This part stays in a cistern's outlet socket, carries the flush valve above it and gives the valve's seal its seat. Heights are from the socket's floor: the socket's bore is 67 mm, narrowing to 61 mm over the lowest 8 mm, where a notch 7 mm wide and 33 mm out from the axis sets the direction; a 58 × 5 mm O-ring seals the bore. A flat rubber seal 77 mm across rests at 30 mm and rises 28 mm, letting 2 L/s in from all round. The valve's skirt, 93 mm outside and 89 mm inside, stands at 56.5 mm. It turns on by 12°, clockwise from above, with two opposite lugs, 10 mm wide, 4 mm high and 48.3 mm out. A bead at each lug, 3 mm in radius, 47.2 mm out and 6 mm high, clicks it in place, and a 3.5 mm rib inside the skirt, 35° anticlockwise from one bead, must allow only one position. The joint takes 30 N upward, in water up to 45 °C. We need 200,000 a year.

The base has to be open at the sides, yet hold a true seat and a pull of 30 N. I mould it in ABS, with two side splits that part at the narrow posts and a core from each end. One core forms the whole seat lip, so no parting line crosses the sealing edge.

The throat is 55 mm across. Four posts leave windows about 25 mm high, and a 79 mm cage clears the seal by 1 mm all round. The two wide posts are hollow channels, which keeps their walls even. Each carries a tab with a claw that hangs over a lug with 0.2 mm to spare.

The O-ring's groove is 58.8 mm at its root. That leaves 4.1 mm for a 5 mm cord, an 18% squeeze. A low register ring centres the skirt, and its single gap admits the rib.

CAD program (FreeCAD, mm):

```python
"""Seat base."""

import FreeCAD as App
import Part
from FreeCAD import Vector
from math import radians, sin, tan

WALL, THIN_WALL, RIB_T = 2, 1.5, 2.4
DRAFT, CORE_DRAFT = 1, 0.5  # degrees
FIT = 0.1
PLAY = 0.25
BARB = 0.4
SPIGOT_RING_Z, FLANGE_Z, SEAT_Z, BODY_Z = 14, 29, 30, 56.5
THROAT_Z = 18
SPIGOT_RING = (58, 5)  # seals in a cistern's outlet socket of 67 mm
RING_STRETCH = 0.8
BASE_TURN = -35
SPIGOT_R, LAND_R, LAND_Z, LAND_H, FLANGE_R, FLANGE_T = 30, 33.3, 8.5, 11, 46.5, 3.2
SPIGOT_KEY_R, SPIGOT_KEY_W = 32.8, 6.5
CAGE_R, CAGE_RING_T, POST_R, POST_W, POST_FLARE = 39.5, 2.5, 44.5, 16, 5
TAB_W, TAB_H, TAB_T, TAB_Y, WINDOW_W, SLOT_W, SLOT_H, SLOT_Z = 25, 10, 3, 48.7, 13, 5.5, 2.5, 6
OUTLET_R, SEAT_R, CLAW_Y, BEAD_R, BAYONET_TURN = 27.5, 31.3, 46.8, 3, 12
REGISTER_H = 2.5
LUG_H = 4
INDEX_W = 3.5
SKIRT_BORE = FLANGE_R - WALL
LATCH_TURN = 90

ORIGIN, Z_AXIS = Vector(0, 0, 0), Vector(0, 0, 1)


def lean(height, angle=DRAFT):
    """How far a drafted wall leans over this height."""
    return height * tan(radians(angle))


def with_sides(corners):
    """Each corner with the unit vectors along its two sides."""
    return [
        (corner, (corners[i - 1] - corner).normalize(), (corners[(i + 1) % len(corners)] - corner).normalize())
        for i, corner in enumerate(corners)
    ]


def outline(*points):
    """A closed face through the points; a third number is that corner's radius."""
    spans = []
    for point, (corner, back, ahead) in zip(points, with_sides([Vector(p[0], 0, p[1]) for p in points])):
        if len(point) == 2:
            spans.append([corner])
            continue
        radius, half = point[2], back.getAngle(ahead) / 2
        reach = radius / tan(half)
        middle = corner + (back + ahead).normalize() * (radius / sin(half) - radius)
        spans.append([corner + back * reach, middle, corner + ahead * reach])
    edges = []
    for span, following in zip(spans, spans[1:] + spans[:1]):
        if len(span) == 3:
            edges.append(Part.Arc(*span).toShape())
        edges.append(Part.makeLine(span[-1], following[0]))
    return Part.Face(Part.Wire(edges))


def mirrored(*points):
    """The points of a right half, followed by those of the left."""
    return [*points, *[(-u, v) for u, v in reversed(points)]]


def turned(*points):
    """Revolves an outline of (radius, height) about Z."""
    return outline(*points).revolve(ORIGIN, Z_AXIS, 360)


def o_ring_groove(bore, cord, z):
    """A groove with flared flanks, centred on z, on which the ring is stretched."""
    root, half, wider, corner = (bore + RING_STRETCH) / 2, 0.65 * cord, lean(4, 5), 0.2 * cord
    return turned((root, z - half, corner), (root + 4, z - half - wider),
                  (root + 4, z + half + wider), (root, z + half, corner))


def tapered(corners, sweep, angle):
    """A solid that narrows from a convex polygon along the sweep."""
    inset = lean(sweep.Length, angle)
    far = [
        corner + sweep + (back + ahead) * (inset / sin(back.getAngle(ahead)))
        for corner, back, ahead in with_sides(corners)
    ]
    loops = [corners[::-1], far]
    loops += [[corners[i - 1], corners[i], far[i], far[i - 1]] for i in range(len(corners))]
    solid = Part.Solid(Part.Shell([Part.Face(Part.makePolygon(loop + loop[:1])) for loop in loops]))
    if solid.Volume < 0:
        solid.reverse()
    return solid


def drafted(points, offset, height, angle=DRAFT, both=False):
    """Extrudes a convex outline, offset from the XZ plane towards -Y, with its sides leaning inward."""
    corners = [Vector(u, -offset, v) for u, v in points]
    solid = tapered(corners, Vector(0, -height, 0), angle)
    if both:
        solid = solid.fuse(tapered(corners, Vector(0, height, 0), angle))
    return solid


def flared(stem, head, low, bend, high, offset, height):
    """A drafted post of half width stem that widens from the bend to half width head at its top."""
    apex = bend - stem * (high - bend) / (head - stem)
    return drafted(mirrored((stem, low), (stem, high)), offset, height).fuse(
        drafted([(0, apex), (head, high), (-head, high)], offset, height)
    )


def pad(at, length, width, height):
    """A drafted block that stands on the point, or hangs from it if its height is negative."""
    x, y, z = at
    corners = [Vector(x + i * length / 2, y + j * width / 2, z) for i, j in ((-1, -1), (1, -1), (1, 1), (-1, 1))]
    return tapered(corners, Vector(0, 0, height), CORE_DRAFT)


def flange(inner, outer, low, high):
    """A flat ring whose faces are drafted away from the XZ plane, where its mould parts."""
    plate = drafted(mirrored((2 * outer, low), (2 * outer, high)), 0, outer + 1, CORE_DRAFT, both=True)
    return plate.common(turned((inner, low - 1), (outer, low - 1), (outer, high + 1), (inner, high + 1)))


def cage_room():
    """The room inside the base's posts and ring, and between its tabs."""
    floor, half = FLANGE_Z - FLANGE_T / 2, WINDOW_W / 2
    bore = CAGE_R + lean(BODY_Z - floor, CORE_DRAFT)
    inside = turned((0, floor), (CAGE_R, floor), (bore, BODY_Z - 1), (bore + 1, BODY_Z), (0, BODY_Z))
    # Over each window hangs a bayonet claw, closed at one end and notched for the body's bead
    claw = pad(((half - TAB_W / 2) / 2 - PLAY, -TAB_Y, BODY_Z), half + TAB_W / 2, 2 * (TAB_Y - CLAW_Y), TAB_H)
    claw = claw.cut(
        Part.makeCone(BEAD_R, BEAD_R + FIT, TAB_H, Vector(0, BEAD_R - CLAW_Y - BARB - FIT, BODY_Z))
    )
    room = (
        pad((0, 0, BODY_Z + TAB_H), 2 * TAB_Y, 2 * TAB_Y, -TAB_H)
        .cut(claw)
        .cut(claw.rotated(ORIGIN, Z_AXIS, 180))
    )
    return inside, room


foot, ring, post, tab = FLANGE_Z - 1, BODY_Z - CAGE_RING_T, POST_W / 2, TAB_W / 2
flare, ridge, land_top, under = ring - POST_FLARE, FLANGE_R - 0.8, LAND_Z + LAND_H, FLANGE_Z - FLANGE_T

# Wide post: a channel that flares under its tab
channel = flared(post, tab - 0.5, foot, flare, ring + 0.5, CAGE_R - 3, POST_R - CAGE_R + 3)
hollow = flared(post - WALL, tab - WALL, foot - 1, flare + 1, ring + WALL, FLANGE_R, CAGE_R + RIB_T - FLANGE_R)
base = channel.cut(hollow)

# Tab on its shelf, with a rib at each edge
base = base.fuse(drafted(mirrored((tab, ring), (tab, BODY_Z + TAB_H)), CAGE_R, TAB_Y + TAB_T - CAGE_R))
base = base.cut(
    Part.makeBox(TAB_W - 2 * WALL, WALL, 2 * TAB_H, Vector(WALL - tab, -TAB_Y - RIB_T - WALL, BODY_Z - 0.5))
)

# Flat posts with a ridge down the middle of each face
profile = [(CAGE_R - 1, 0), (CAGE_R - 1, RIB_T / 2), (POST_R - RIB_T, RIB_T / 2), (POST_R - RIB_T + 2 * FIT, post),
           (POST_R - 2 * FIT, post), (POST_R, RIB_T / 2), (ridge - FIT, RIB_T / 2), (ridge, 0)]
posts = Part.Face(Part.makePolygon([Vector(x, y, foot) for x, y in profile + profile[:1]])).extrude(
    Vector(0, 0, ring - foot + 1)
)
base = base.fuse(posts).fuse(posts.mirror(ORIGIN, Vector(1, 0, 0)))
base = base.fuse(base.mirror(ORIGIN, Vector(0, 1, 0))).removeSplitter()

# Ring that carries the body
base = base.fuse(
    turned((CAGE_R - 1, ring - 0.6), (FLANGE_R, ring - FIT), (FLANGE_R, BODY_Z), (CAGE_R - 1, BODY_Z))
)
for room in cage_room():
    base = base.cut(room)

# Each tab has a window under its claw, and a small slot
for side in (1, -1):
    for width, low, high in ((WINDOW_W, -FIT, LUG_H + 0.3), (SLOT_W, SLOT_Z, SLOT_Z + SLOT_H)):
        window = mirrored((width / 2, BODY_Z + low), (width / 2, BODY_Z + high))
        base = base.cut(drafted(window, side * (TAB_Y + TAB_T), side * (FLANGE_R + FIT - TAB_Y - TAB_T)))

# A chamfered register centres the skirt; the body sits down only where its index rib finds the one gap
outer, top = SKIRT_BORE - PLAY, BODY_Z + REGISTER_H
gap_w = INDEX_W + outer * radians(BAYONET_TURN)
gap = Part.makeBox(4 * WALL, gap_w, 4 * BODY_Z, Vector(outer - 2 * WALL, -gap_w / 2, -2 * BODY_Z))
register = turned((outer - WALL - FIT, BODY_Z), (outer, BODY_Z), (outer - FIT, top - 1), (outer - 1, top),
                  (outer - WALL, top)).cut(gap)
base = base.fuse(register.rotated(ORIGIN, Z_AXIS, LATCH_TURN - BASE_TURN + BAYONET_TURN / 2))

# Spigot with its O-ring lands
spigot = turned(
    (OUTLET_R + lean(THROAT_Z), 0), (SPIGOT_R - 0.5, 0), (SPIGOT_R, 0.5), (SPIGOT_R, LAND_Z, 0.8),
    (LAND_R, LAND_Z + 1), (LAND_R, land_top), (SEAT_R + 1, land_top + 1, 1), (SEAT_R + 1, under - 0.3, 0.8),
    (SEAT_R + 4, under + 0.6), (SEAT_R + 4, FLANGE_Z - 0.6), (SEAT_R + 1.5, FLANGE_Z - 0.6),
    (SEAT_R + 0.4, SEAT_Z, 0.5), (SEAT_R - 0.9, SEAT_Z, 0.6), (SEAT_R - 1.1, THROAT_Z + 4, 4), (OUTLET_R, THROAT_Z))
base = base.fuse(spigot).fuse(flange(SEAT_R, FLANGE_R, under, FLANGE_Z))
base = base.cut(o_ring_groove(*SPIGOT_RING, SPIGOT_RING_Z))

# Key that sets the valve's direction in the socket
key_top = LAND_Z + THIN_WALL
key = [(SPIGOT_R - 1, 0), (SPIGOT_KEY_R, 0), (SPIGOT_KEY_R, key_top), (SPIGOT_R - 1, key_top)]
base = base.fuse(drafted(key, 0, SPIGOT_KEY_W / 2, both=True))
base = base.cut(pad((OUTLET_R, 0, 0), 2 * (SPIGOT_KEY_R - WALL - OUTLET_R), SPIGOT_KEY_W - 2 * WALL, LAND_Z))

result = base.removeSplitter()
Part.show(result)
```
